Objects held by an artificial hand touch this piece first: a soft cap on the end of each finger, pressed with about 10 N in normal use, that must grip smooth things and look like a fingertip. It fits over a rigid PA12 peg that starts on a flat oval face, 12.8 mm wide and 12.2 mm deep, and stands 0.3 mm nearer the finger's back than the middle of that face; measured from that face, the peg has a 7.2 x 6 mm neck for 4 mm, then steps out to 8.2 x 7 mm and tapers to 6 x 4 mm at 13 mm. It must not pull off in a handshake, many visitors touch it, and 1,600 a year are wanted.

Grip and feel call for silicone. At 1,600 a year a two-part mould pays, with a steel peg forming the hollow.

The hollow copies the finger's peg, neck and step included. The step stands out 0.5 mm all round, little enough for silicone to stretch over, both when it leaves the mould and when it is pushed on to the finger. Behind the step it closes round the neck, which keeps it in place but doesn't secure it: what slips off the mould's peg can be pulled off the finger's too. So the tip is also glued. Room-temperature silicone adhesive, on a peg cleaned and primed for it, fills what gap is left and bonds about 270 mm² round the peg. At only 0.2 MPa that holds 54 N; a hand that squeezes the tip with 20 N rubs on two sides of it and, at a friction coefficient of about 1, pulls with 40 N as it slides off.

The outside starts flush with the 12.8 x 12.2 mm face and rounds off at 19 mm, so 6 mm of soft material lies beyond the peg's end. On the gripping side the wall is 2.9 mm at the step, where an object presses. A flat on the back, like a nail, leaves about 1.8 mm over the peg.

Every finger ends in the same face and peg, so one mould serves them all.

CAD program (FreeCAD, mm):

```python
"""Soft tip."""

import math

import FreeCAD as App
import Part
from FreeCAD import Vector

SOFT_TIP = [(0, 6.4, -5.8, 6.4), (5, 6.4, -5.4, 6.4), (10, 6.2, -5, 6), (14, 5.6, -4.4, 5), (17, 4.2, -3.3, 3.3), (18.5, 2.3, -1.9, 1.6), (19, 0.8, -0.8, 0.4)]  # z, half width, back, front
NAIL = ((-5.6, 3), (-3.1, 17))  # y and z of the ends of the flat on a tip's back
PEG = [[(-1, 3.6, -3, 3), (4, 3.6, -3, 3)], [(4, 4.1, -3.5, 3.5), (13, 3, -2, 2)]]  # neck and barb, over which a soft tip is pushed


def oval_points(x0, x1, back, mid, front, fullness, count):
    """Points round a section: fullness 2 is an ellipse and 4 nearly square, for the back and the front half."""
    for k in range(count):
        a = math.tau * (k + 0.5) / count + math.pi / 2
        c, s = math.cos(a), math.sin(a)
        n = fullness[s > 0]
        r = (abs(c) ** n + abs(s) ** n) ** (-1 / n)
        yield (x0 + x1) / 2 + (x1 - x0) / 2 * r * c, mid + (front - mid if s > 0 else mid - back) * r * s


def closed(points):
    points = [Vector(*p) for p in points]
    curve = Part.BSplineCurve()
    curve.interpolate(Points=points, PeriodicFlag=True, Parameters=[float(k) for k in range(len(points) + 1)])
    return Part.Wire([curve.toShape()])


def oval(z, half, back, front, fullness=2.5):
    """The outline of a digit's section."""
    return closed([(x, y, z) for x, y in oval_points(-half, half, back, (back + front) / 2, front, (fullness, fullness), 20)])


def loft(rows):
    # solid, smooth, open, surface degree up to 8
    return Part.makeLoft([oval(*row) for row in rows], True, False, False, 8)


def peg(stages):
    """The finger's barbed peg, which the hollow copies."""
    neck, barb = [loft(rows) for rows in stages]
    return neck.fuse(barb).removeSplitter()


def cap(rows, nail):
    low, high = (Vector(-20, *end) for end in nail)
    along = high - low
    behind = Vector(0, -20, 0)
    start, end = low - along, high + along
    outline = Part.makePolygon([start, end, end + behind, start + behind, start])
    return loft(rows).cut(Part.Face(outline).extrude(Vector(40, 0, 0)))


rows = SOFT_TIP
nail = NAIL
stages = PEG

tip = cap(rows, nail).cut(peg(stages))

result = tip
Part.show(result)
```
